In a size 12 meat grinder this knife turns with the auger and shears meat off against the rear face of a perforated plate, whose holes lie between 9.5 and 30.5 mm from the axis. It rides loose on a stud's square, 11.8 mm over the flats, and fills the 10 mm between the auger's nose and the plate; a ring nut presses the stack together. The head's bore round it is 64 mm. Seen from the plate's side it turns counterclockwise at 168 rpm, with 35 N m, or 75 N m at a stall. It is taken out and washed hot after use and must be fit for regrinding. Plan for 3,000 a year.

The edge has to stay flat on the plate, resist washing and take a regrind, so the knife is stainless 420, investment cast, hardened and ground. Grinding the one flat front face sharpens all four arms.

Each arm is 6 mm high and curved like a sickle. Its leading side is bevelled back 5 mm over that height, which gives an edge of about 50°. At 62 mm across, the arms reach 0.5 mm past the outermost holes and stay 1 mm clear of the bore.

The 12 mm square has 0.2 mm of play on the stud, so the knife can settle flat against the plate. Its corners have 1.5 mm radii, which leaves 2.6 mm of wall in the 21 mm hub. The hub covers the inner 1 mm of the first ring of holes; a slimmer one would thin those corners.

The model, in CadQuery:

```python
"""Knife. Four sickle arms. Each is bevelled back from its leading edge, which lies on the plate."""

import cadquery as cq

SQUARE_R = 1.5
KNIFE_SQUARE = 12
KNIFE_D, KNIFE_HUB, KNIFE_H, KNIFE_ARMS, BLADE_H = 62, 21, 10, 4, 6
stock = 0

sections = []
for z, lead in ((KNIFE_H - BLADE_H, -1), (KNIFE_H + stock, BLADE_H - 2 + stock * (BLADE_H - 1) / BLADE_H)):
    section = (
        cq.Workplane("XY", origin=(0, 0, z))
        .moveTo(6, lead)
        .sagittaArc((KNIFE_D / 2 + 1, lead + 2), -1.5)
        .lineTo(KNIFE_D / 2 + 1, -1)
        .sagittaArc((6, -6), 2)
        .close()
    )
    sections.append(section.val())
arm = cq.Workplane(obj=cq.Solid.makeLoft(sections))

part = cq.Workplane("XY").circle(KNIFE_HUB / 2).extrude(KNIFE_H + stock)
for i in range(KNIFE_ARMS):
    part = part.union(arm.rotate((0, 0, 0), (0, 0, 1), i * 360 / KNIFE_ARMS))

# the joints between the arms and the hub, below the top face
part = part.edges(
    cq.selectors.BoxSelector(
        (-KNIFE_HUB / 2 - 0.1, -KNIFE_HUB / 2 - 0.1, KNIFE_H - BLADE_H - 0.5),
        (KNIFE_HUB / 2 + 0.1, KNIFE_HUB / 2 + 0.1, KNIFE_H - 1),
    )
).fillet(0.8)

part = part.intersect(cq.Workplane("XY").circle(KNIFE_D / 2).extrude(2 * KNIFE_H, both=True))
square = (
    cq.Workplane("XY")
    .rect(KNIFE_SQUARE - 2 * stock, KNIFE_SQUARE - 2 * stock)
    .extrude(2 * KNIFE_H)
    .edges("|Z")
    .fillet(SQUARE_R)
)

result = part.cut(square)
```
